Behind a travelling welding robot, a welded rack carries its electrical cabinets. Four uprights join the lower frame to the upper shelf. Measured from the upright's foot, the shelf's rails rest on it at 620 mm. The front pair stands at the carriage's edge, and the rest of the rack overhangs from it. Horizontal members 50 mm square meet two of its sides between 0 and 50 mm. On the rear pair a sloping brace pushes against the back at about 100 mm, with some 0.2 kN. Because of the overhang, the most heavily loaded upright carries about 2 kN and is bent by about 200 N·m. Hard acceleration of the carriage adds about 0.3 kN sideways at the top. Up to 60 mm square is free for it, and 400 are needed yearly.

Bending governs here, since 2 kN straight down is only about 4 MPa in a light tube. I choose S235 square tube, 50 x 50 x 3 mm, sawn square at both ends to 620 mm.

The overhang bends it with 200,000 / 7,900 = 25 MPa. Taken as a free cantilever with no help from braces, the sideways load adds 300 N x 620 mm / 7,900 mm³ = 24 MPa. The real frame is stiffer than that.

Fifty millimetres matches the horizontal members, so their faces lie flush and the welds run along plain edges. A closed section also resists twist when the load comes from either direction. There are no holes: everything is welded to it, so one cut length serves all four corners.

CAD program (OpenSCAD, mm):

```openscad
// Frame post.

$fn = 96;

BED_UNDER = 40;
BED_H = 200;
BED_TOP = BED_UNDER + BED_H;
STRIP_T = 12;
RAIL_Z = BED_TOP + STRIP_T;
BLOCK_H = 45;
CARRIAGE_T = 25;
RISER_H = 49;
SEAT_DEPTH = 3;  // of the milled seats for risers, drive plate and pedestal
CARRIAGE_UNDER = RAIL_Z + BLOCK_H + RISER_H - SEAT_DEPTH;
CARRIAGE_TOP = CARRIAGE_UNDER + CARRIAGE_T;
SKID_T = 12;
TUBE = 50;
TUBE_WALL = 3;
TUBE_RADIUS = 5;
FRAME_UNDER = CARRIAGE_TOP + SKID_T;
FRAME_TOP = 1050;
POST_H = FRAME_TOP - TUBE - FRAME_UNDER;

module rounded_square(size, radius) {
    offset(r = radius)
        square(size - 2 * radius, center = true);
}

linear_extrude(height = POST_H)
    difference() {
        rounded_square(TUBE, TUBE_RADIUS);
        rounded_square(TUBE - 2 * TUBE_WALL, TUBE_RADIUS - TUBE_WALL);
    }
```
